This bracket closes the back of a servo motor. Datum: the frame's rear face, z rearward; angles from +X, power connector at +Y. Sizes in mm.

- Frame: 128 barrel with eight ribs, two a side, 27.5 to 39 from the side's middle and reaching 64.7 from the axis; 122 H7 register, 4.5 deep; O-ring 119 × 1.5; four M6 on a 136 circle from 30°; dowel 5, standing out 2.5, at 60°.
- Steel bearing sleeve: 46.08 outside, rear end at z 28.5, carrying 441 N.
- Wiring: potted ring 112.6 across to z 11.9, plug to z 22.3, M4 earth screw.
- Power connector: centre z 18.5, seat 81.8 above the axis with a 0.8 gasket on it, squeezed to 0.6, 35 square, M3 on a 27 square, body 25 across, 13 deep.
- Encoder: face z 33 with a 0.1 to 0.7 shim on it, pilot 25.98, three M3 on a 53 circle from 0°, dowel 2.5 at 150°.
- Encoder cover: face z 44.4 with a 0.8 gasket on it, squeezed to 0.6, lip 73.7, four M3 on a 90 circle from 60°.

IP67, with heat to shed. 30,000 a year.

Connector box, bearing boss and encoder seat in one piece mean a casting, and 30,000 a year pays for a pressure die in A380 with a slide for the box. Most outer faces have at least 1° of draft, and the room for the leads has 2.5°.

What must run true is turned: the 121.96 mm spigot, the 46 mm sleeve seat, the 26 mm encoder pilot and the cover's face. The sleeve seat is 15 mm long in a boss with 4 mm walls, tied to the outer wall by six ribs. The back wall is 3.5 mm thick, and 4.5 mm under the encoder.

Around the boss an open ring, up to 115 mm across, takes the plug and leads. They reach the connector through a 28 mm square pocket and a 26 × 22.5 mm window.

Three sides each carry eleven low fins at 6 mm pitch for cooling. They thin from 5 to 2.4 mm toward the rear, so the die can draw. Four longer lugs take the M6 screws.

CAD program (CadQuery, mm):

```python
"""Rear bracket. Z runs rearward, but from 65 in front of the brief's datum: the frame's rear face is at z = 65 here."""

import math
import cadquery as cq

STOCK = 0.6
DRAFT = 1  # degrees, outside
CORE_DRAFT = 2.5  # degrees, inside
BLEND, RIB_BLEND = 1.5, 0.8  # radii in cast corners
LEAD = 0.5  # lead-in chamfer of bores and spigots
POINT = 140  # degrees, point of the drills
PITCH = {2.5: 0.45, 3: 0.5, 4: 0.7, 5: 0.8, 6: 1}
CLEAR = {2.5: 2.9, 3: 3.4, 4: 4.5, 6: 6.6}
FLANGE = 130
FRAME_TO = 65
BARREL_D = 128
RIB_IN = 27.5
RIB_OUT = 39
TIE_CIRCLE = 136
TIE_ANGLE = 120
TIE_M = 6
DOWEL_ANGLE = 60
DOWEL_HOLE = 5.2
DOWEL_HOLE_DEPTH = 3
DOWEL_TIGHT, REAM_STOCK, REAM_ROOM = 0.02, 0.2, 1
REGISTER_D = 122
REGISTER_PLAY = 0.04
REGISTER_H = 4.2
ROOM_D = 115
RING_GROOVE_D = 119.6
RING_GROOVE_W = 2
RING_AT = 1.9
PLATE_TO, LUG_TO, REAR_TO = 69.5, 75.5, 97
SIDE_PLATE_W = 47
CONE_FRONT_D, CONE_REAR_D = 126.4, 120
FIN_FIRST, FIN_PITCH, FIN_COUNT = -24, 6, 11
FIN_FRONT_T, FIN_REAR_T, FIN_FRONT_D, FIN_REAR_D = 5, 2.4, 129.8, 126.6
BOX, BOX_AT, BOX_TOP, BOX_UNDER, BOX_CORNER, BOX_DRAFT, BOX_LIP_D = 35, 83.5, 81.8, 61.5, 1.5, 0.6, 130.4
POCKET, POCKET_CORNER, POCKET_FLOOR, WINDOW, WINDOW_AT = 28, 10.5, 66, (26, 22.5), 81.5  # way of the leads through the box
REAR_WALL, REAR_BOSS_D, REAR_BOSS_FROM, REAR_RIB_T, REAR_RIB_FROM, REAR_RIB_ANGLE = 93.5, 54, 78.5, 2.5, 88.5, 15
EARTH_R, EARTH_FACE, EARTH_M, EARTH_DEPTH = 41, 84, 4, 8
SEAT_D, SEAT_TO = 82, 109.4
SEAT_BORE, SEAT_BORE_FROM, PAD_D, PAD_TO, PILOT_D = 74, 106.6, 62, 98, 26  # room and pad for the encoder
EAR_IN, EAR_OUT, EAR_TOP = 16.5, 27.5, 44
EAR_CORE_D = 7  # hollows each ear's root from inside
COVER_SCREW_CIRCLE, COVER_SCREW_ANGLE, COVER_SCREW_M, COVER_SCREW_DEPTH = 90, 60, 3, 8
POWER_HOLES = 27
POWER_SCREW_M = 3
POWER_SCREW_DEPTH = 8.5
SLEEVE_D = 46
BASE_SCREW_CIRCLE, BASE_SCREW_M, BASE_SCREW_DEPTH = 53, 3, 6.5
PEG_D = 2.5
PEG_DEPTH = 3.5
BASE_PEG_ANGLE = 150


def polar(radius, angle):
    return radius * math.cos(math.radians(angle)), radius * math.sin(math.radians(angle))


def slope(angle):
    return math.tan(math.radians(angle))


def level(z):
    return cq.Workplane("XY", origin=(0, 0, z))


def roof(y, x=0, z=0):
    """A workplane that looks down on the axis from the receptacles' side."""
    return cq.Workplane("XZ", origin=(x, y, z))


def around(body, radius, count, start=0, span=360):
    """Copies of a body, turned about Z."""
    return cq.Workplane("XY").polarArray(radius, start, span, count).eachpoint(lambda loc: body.val().moved(loc), True)


def outline(*corners):
    """A polygon from corners (x, y) or (x, y, corner radius)."""
    points = [c[:2] for c in corners]
    sketch = cq.Sketch().polygon(points + points[:1])
    for x, y, radius in (c for c in corners if len(c) == 3):
        sketch.reset().vertices(cq.selectors.NearestToPointSelector((x, y, 0))).fillet(radius)
    return sketch.reset()


def rounded(width, height, corner):
    return cq.Sketch().rect(width, height).vertices().fillet(corner).reset()


def turned(*corners):
    """A half section revolved about Z, from corners (diameter, z) or (diameter, z, corner radius)."""
    half = outline(*[(c[0] / 2, *c[1:]) for c in corners])
    return cq.Workplane("XZ").placeSketch(half).revolve(360, (0, 0, 0), (0, 1, 0))


def drill_depth(m, depth):
    return depth + 2.5 * PITCH[m]


def tapped(m, depth):
    """What a blind tapped hole takes away, along +Z from its countersunk mouth."""
    core, bottom, sink = m - PITCH[m], drill_depth(m, depth), PITCH[m] / 2
    return turned((0, 0), (m + 2 * sink, 0), (m, sink), (m, depth), (core, depth), (core, bottom), (0, bottom + core / 2 / slope(POINT / 2)))


def reamed(d, depth):
    """What a blind reamed hole takes away, along +Z from its countersunk mouth."""
    core, bottom = round(d - REAM_STOCK, 1), depth + REAM_ROOM
    return turned((0, 0), (d + LEAD, 0), (d, LEAD / 2), (d, depth), (core, depth), (core, bottom), (0, bottom + core / 2 / slope(POINT / 2)))


def downward(hole, z):
    """A hole turned over, with its mouth at z."""
    return hole.rotate((0, 0, 0), (1, 0, 0), 180).translate((0, 0, z))


def rod(d, z0, z1, draft=0):
    """A round plug from z0 to z1 that narrows on its way by the draft."""
    return turned((0, z0), (d, z0), (d - 2 * abs(z1 - z0) * slope(draft), z1), (0, z1))


def register_cut(face, way):
    """What turning takes from a bracket at the frame: its face at z = face, and the grooved spigot that points along way."""
    d, z = REGISTER_D - REGISTER_PLAY, lambda h: face + way * h
    near, far = RING_AT - RING_GROOVE_W / 2, RING_AT + RING_GROOVE_W / 2
    return turned((2 * FLANGE, face), (d, face), (d, z(near)), (RING_GROOVE_D, z(near)), (RING_GROOVE_D, z(far)), (d, z(far)),
                  (d, z(REGISTER_H - LEAD)), (d - 4 * LEAD, z(REGISTER_H + LEAD)), (2 * FLANGE, z(REGISTER_H + LEAD)))


def rib_pads(side, to, corner=1):
    """The frame's ribs as the bracket carries them on; side -1 is the rib with the screw."""
    face = FRAME_TO - STOCK
    pad = (
        cq.Workplane("XY", origin=(side * (RIB_IN + RIB_OUT) / 2, FLANGE / 2 - 10, face))
        .placeSketch(rounded(RIB_OUT - RIB_IN, 20, corner))
        .extrude(to - face, taper=DRAFT)
    )
    return around(pad, 0, 4)


def eared_ring(grow):
    """Outline of the encoder's seat, its gasket and the cover's flange, grown all round."""
    seat, inner, outer, top = SEAT_D / 2 + grow, EAR_IN - grow, EAR_OUT + grow, EAR_TOP + grow
    quarters = [cq.Location((0, 0, 0), (0, 0, 1), 90 * k) for k in range(4)]
    ears = [quarter * cq.Location(((inner + outer) / 2, top - 10, 0)) for quarter in quarters]
    ring = cq.Sketch().circle(seat).push(ears).rect(outer - inner, 20).clean()
    for quarter in quarters:
        for x in (inner, outer):
            for y, radius in ((top, BLEND + grow), (math.sqrt(seat ** 2 - x ** 2), BLEND - grow)):
                corner = (quarter * cq.Location((x, y, 0))).toTuple()[0]
                ring.reset().vertices(cq.selectors.NearestToPointSelector(corner)).fillet(radius)
    return ring.reset()


def fin(x):
    """The cooling fin that stands x from the middle of a side: thinner and taller toward the rear."""
    front, rear = (math.sqrt((d / 2) ** 2 - x ** 2) for d in (FIN_FRONT_D, FIN_REAR_D))
    foot, start, end = rear - 8, FRAME_TO - STOCK, REAR_TO - 0.5
    taper = (
        roof(0)
        .polyline([(x - FIN_FRONT_T / 2, start), (x + FIN_FRONT_T / 2, start), (x + FIN_REAR_T / 2, end), (x - FIN_REAR_T / 2, end)])
        .close()
        .extrude(-FLANGE)
    )
    blade = (
        cq.Workplane("YZ", origin=(x - FIN_PITCH / 2, 0, 0))
        .placeSketch(outline((foot, start), (front, start), (rear, end, 2), (foot, end)))
        .extrude(FIN_PITCH)
        .intersect(taper)
    )
    return (
        blade.edges()
        .filter(lambda e: abs(e.Center().x - x) > 0.5 and e.Center().y > foot + 1 and e.Center().z > start + 1)
        .fillet(0.8)
    )


def fins(places):
    return cq.Workplane(obj=cq.Compound.makeCompound([fin(x).val() for x in places]))


def power_box():
    front, rear = BOX_AT - BOX / 2, BOX_AT + BOX / 2
    wide, narrow = (BOX / 2 + way * BOX / 2 * slope(BOX_DRAFT) for way in (1, -1))
    plan = outline((-wide, front, BOX_CORNER), (wide, front, BOX_CORNER), (narrow, rear, BOX_CORNER), (-narrow, rear, BOX_CORNER))
    # it overhangs the rear face
    side = outline((52, front), (FLANGE, front), (FLANGE, rear), (BOX_UNDER + 1.5, rear, 2), (BOX_UNDER - 0.5, REAR_TO), (52, REAR_TO))
    # lip at its foot, on the frame's side
    lip = (
        level(FRAME_TO - STOCK)
        .circle(BOX_LIP_D / 2)
        .extrude(front + BOX_CORNER - FRAME_TO + STOCK)
        .intersect(cq.Workplane("XY").box(BOX + 1, FLANGE, FLANGE, centered=(True, False, False)))
    )
    return (
        roof(BOX_TOP + STOCK)
        .placeSketch(plan)
        .extrude(BOX_TOP + STOCK - 52)
        .intersect(cq.Workplane("YZ", origin=(-BOX, 0, 0)).placeSketch(side).extrude(2 * BOX))
        .union(lip)
    )


def box_core():
    """The pocket under the power receptacle and the window in its floor."""
    pocket = roof(BOX_TOP + STOCK, z=BOX_AT).placeSketch(rounded(POCKET, POCKET, POCKET_CORNER)).extrude(BOX_TOP + STOCK - POCKET_FLOOR, taper=2)
    window = roof(POCKET_FLOOR, z=WINDOW_AT).placeSketch(rounded(*WINDOW, POCKET_CORNER - 0.5)).extrude(13, taper=2)
    return pocket.union(window)


def outer_flanks(body, z0, z1):
    """The edges between z0 and z1 that run along the axis at the foot of a pad or lug, on the side toward the corner of the motor's 130 square."""
    def at_foot(e):
        c = e.Center()
        return (abs(min(abs(c.x), abs(c.y)) - RIB_OUT) < 0.5 and math.hypot(c.x, c.y) < BARREL_D / 2 + 1
                and z0 < c.z < z1 and e.BoundingBox().zlen > 2)

    return body.edges().filter(at_foot)


def at_rear_rib(e):
    """Whether an edge runs where a rear rib meets the walls of the room."""
    c = e.Center()
    r = math.hypot(c.x, c.y)
    off = (math.degrees(math.atan2(c.y, c.x)) - REAR_RIB_ANGLE + 30) % 60 - 30  # from the nearest rib
    return r < ROOM_D / 2 and REAR_RIB_FROM + 0.1 < c.z < REAR_WALL + 0.1 and abs(r * math.sin(math.radians(off))) < 2


def rear_casting():
    face, lean = FRAME_TO - STOCK, 2 * slope(CORE_DRAFT)
    end, wall, pad, seat_to = FRAME_TO - REGISTER_H, REAR_WALL - STOCK, PAD_TO + STOCK, SEAT_TO + STOCK

    # Plate with the ribs' pads and three side plates; the four screw lugs are longer
    side_plate = level(face).placeSketch(rounded(10, SIDE_PLATE_W, 0.8)).extrude(PLATE_TO - face, taper=DRAFT)
    casting = (
        rod(BARREL_D, face, PLATE_TO, DRAFT)
        .union(rib_pads(1, PLATE_TO))
        .union(around(side_plate, FLANGE / 2 - 5, 3, 180, 180))
        .union(rib_pads(-1, LUG_TO))
    )
    casting = outer_flanks(casting, face, PLATE_TO).fillet(RIB_BLEND)

    # Spigot and cone, fins, power box, encoder seat
    casting = casting.union(turned((0, end), (REGISTER_D + 2 * STOCK - 0.3, end), (REGISTER_D + 2 * STOCK, face), (CONE_FRONT_D, PLATE_TO),
                                   (CONE_REAR_D, REAR_TO, 0.4), (0, REAR_TO)))
    casting = outer_flanks(casting, PLATE_TO, LUG_TO).fillet(RIB_BLEND)
    places = [FIN_FIRST + k * FIN_PITCH for k in range(FIN_COUNT)]
    casting = (
        casting.union(around(fins(places), 0, 3, 90, 180))
        .union(fins([x for x in places if abs(x) > BOX / 2 + FIN_REAR_T]))
        .union(power_box())
        .union(level(REAR_TO - 1).placeSketch(eared_ring(0.2)).extrude(seat_to - REAR_TO + 1, taper=DRAFT))
    )

    # Room for the leads round the bearing boss, with six ribs and the screws' bosses
    casting = casting.cut(turned((0, end), (ROOM_D, end), (ROOM_D - (REAR_WALL - end) * lean, REAR_WALL, 1.5),
                                 (REAR_BOSS_D + (REAR_WALL - REAR_BOSS_FROM) * lean, REAR_WALL, 1.5),
                                 (REAR_BOSS_D, REAR_BOSS_FROM), (0, REAR_BOSS_FROM)))
    rib = (
        level(REAR_WALL + 1)
        .rect((ROOM_D - REAR_BOSS_D) / 2 + 2, REAR_RIB_T + 0.5)
        .extrude(REAR_RIB_FROM - REAR_WALL - 1, taper=CORE_DRAFT)
    )
    casting = casting.union(around(rib, (REAR_BOSS_D + ROOM_D) / 4 - 0.5, 6, REAR_RIB_ANGLE))
    casting = casting.edges().filter(at_rear_rib).fillet(RIB_BLEND)
    casting = (
        casting.union(around(rod(8, REAR_WALL + 1, REAR_RIB_FROM - 1.5, CORE_DRAFT), BASE_SCREW_CIRCLE / 2, 3))
        .union(rod(10.4, REAR_WALL + 1, EARTH_FACE, CORE_DRAFT).translate((EARTH_R, 0, 0)))
    )

    # Cored: the sleeve's seat, encoder room, screw holes, the box
    seat, hole, room = SLEEVE_D - 2 * STOCK, PILOT_D - 2 * STOCK, SEAT_BORE - 2 * STOCK
    return (
        casting.cut(turned((0, REAR_BOSS_FROM), (seat + 0.3, REAR_BOSS_FROM), (seat - 0.8, wall), (hole - 0.4, wall), (hole, pad), (PAD_D, pad),
                           (PAD_D + 1, REAR_TO), (room - 1, REAR_TO, 1), (room, seat_to), (0, seat_to)))
        .cut(around(rod(CLEAR[TIE_M] - 0.5, face, LUG_TO, 1.5), TIE_CIRCLE / 2, 4, TIE_ANGLE))
        .cut(around(rod(COVER_SCREW_M - PITCH[COVER_SCREW_M], seat_to, seat_to - 7, 1.5), COVER_SCREW_CIRCLE / 2, 4, COVER_SCREW_ANGLE))
        .cut(around(rod(EAR_CORE_D, REAR_WALL, REAR_TO, 20), COVER_SCREW_CIRCLE / 2 - 3, 4, COVER_SCREW_ANGLE))
        .cut(box_core())
    )


# Turned: the frame's register, the sleeve's seat, encoder pilot and pad, cover seat
bracket = (
    rear_casting()
    .cut(register_cut(FRAME_TO, -1))
    .cut(turned((0, REAR_BOSS_FROM), (SLEEVE_D + 2 * LEAD, REAR_BOSS_FROM), (SLEEVE_D, REAR_BOSS_FROM + LEAD), (SLEEVE_D, REAR_WALL), (PILOT_D, REAR_WALL),
                (PILOT_D, PAD_TO - LEAD), (PILOT_D + 2 * LEAD, PAD_TO), (PAD_D + 2, PAD_TO), (PAD_D + 2, SEAT_BORE_FROM), (SEAT_BORE, SEAT_BORE_FROM),
                (SEAT_BORE, SEAT_TO), (FLANGE, SEAT_TO), (FLANGE, SEAT_TO + 1), (0, SEAT_TO + 1)))
)

# Milled top of the box, drilled and tapped holes
power_screw = tapped(POWER_SCREW_M, POWER_SCREW_DEPTH).val()
base_screw = downward(tapped(BASE_SCREW_M, BASE_SCREW_DEPTH), PAD_TO)
cover_screw = downward(tapped(COVER_SCREW_M, COVER_SCREW_DEPTH), SEAT_TO)
bracket = (
    bracket.cut(roof(BOX_TOP, z=BOX_AT).rect(BOX + 2, BOX + 2).extrude(-1))
    .cut(roof(BOX_TOP, z=BOX_AT).rarray(POWER_HOLES, POWER_HOLES, 2, 2).eachpoint(lambda loc: power_screw.moved(loc), True))
    .cut(around(rod(CLEAR[TIE_M], FRAME_TO, LUG_TO), TIE_CIRCLE / 2, 4, TIE_ANGLE))
    .cut(rod(DOWEL_HOLE, FRAME_TO, FRAME_TO + DOWEL_HOLE_DEPTH).translate((*polar(TIE_CIRCLE / 2, DOWEL_ANGLE), 0)))
    .cut(tapped(EARTH_M, EARTH_DEPTH).translate((EARTH_R, 0, EARTH_FACE)))
    .cut(around(base_screw, BASE_SCREW_CIRCLE / 2, 3))
    .cut(downward(reamed(PEG_D - DOWEL_TIGHT, PEG_DEPTH), PAD_TO).translate((*polar(BASE_SCREW_CIRCLE / 2, BASE_PEG_ANGLE), 0)))
    .cut(around(cover_screw, COVER_SCREW_CIRCLE / 2, 4, COVER_SCREW_ANGLE))
)

result = bracket
```
